Moving air disturbs a scale that reads 1 mg. This shield stands round the scale on its travelling platform.

- Datum: the platform's top and the scale's vertical axis.
- The scale's case is 150 mm square with 6 mm corner rounds, and 80 mm high.
- The pan is 180 mm across, with its weighing face at 100 mm and its rim at 106 mm. Nothing may touch it.
- A gripper brings pots in sideways, with their bases 144 mm above the platform.
- The platform is 260 mm wide. Its flat top reaches 121 mm behind the scale's axis and 109 mm in front of it, where it bends down with an outside radius of 18 mm.
- The scale's 4 mm cable comes in from the right, 35 mm up, and must not chafe.
- The platform is 304 stainless steel, and the shield is welded to it. Oils and solvents get spilt here. A 12 mm hole through the platform, 95 mm behind the scale's axis, drains them.
- Six a year.

The case's corners set the diameter. With their rounds they reach 103.6 mm from the axis, so an inside radius of 110.5 mm clears them by about 7 mm, and leaves 20 mm round the pan. A round wall has no corners to clean, and at 224 mm outside it leaves 18 mm of platform on either side. In front it reaches 3 mm over the bend, where the weld has to fill a gap of up to 0.25 mm.

The incoming pots set the height. At 135 mm the wall stands 29 mm above the pan's rim, and the pots pass over it with about 9 mm to spare.

I cut a strip of 1.5 mm 304 stainless steel by laser, about 700 mm long, roll it and weld it shut. It welds to the platform, and solvents don't harm it. The only opening is an 8 mm hole, 35 mm up on the right, for a grommet round the cable. A spill inside the wall leaves by the platform's drain hole, which lies between the case and the wall.

The model, in build123d:

```python
"""Draught shield."""

from build123d import *

SKIN = 1.5
GROMMET_HOLE = 8
SHIELD_D = 224
SHIELD_H = 135
SHIELD_LEAD = 35
X = Vector(1, 0, 0)
Z = Vector(0, 0, 1)
CUT = Mode.SUBTRACT
STANDING = (Align.CENTER, Align.CENTER, Align.MIN)


def rods(d, starts, length, way=Z, mode=Mode.ADD):
    with Locations(*[Plane(start, z_dir=way) for start in starts]):
        Cylinder(d / 2, length, align=STANDING, mode=mode)


def holes(d, starts, depth, way=Z):
    rods(d, starts, depth, way, CUT)


def turned(profile, mode=Mode.ADD):
    """A body of revolution about z, from corners (radius, z)."""
    with BuildSketch(Plane.XZ) as half:
        Polygon(*profile, align=None)
    revolve(half.sketch, Axis.Z, mode=mode)


def ring(outside, bore, low, high):
    turned([(bore / 2, low), (outside / 2, low), (outside / 2, high), (bore / 2, high)])


with BuildPart() as shield:
    ring(SHIELD_D, SHIELD_D - 2 * SKIN, 0, SHIELD_H)
    holes(GROMMET_HOLE, [(0, 0, SHIELD_LEAD)], SHIELD_D, X)

result = shield.part
```
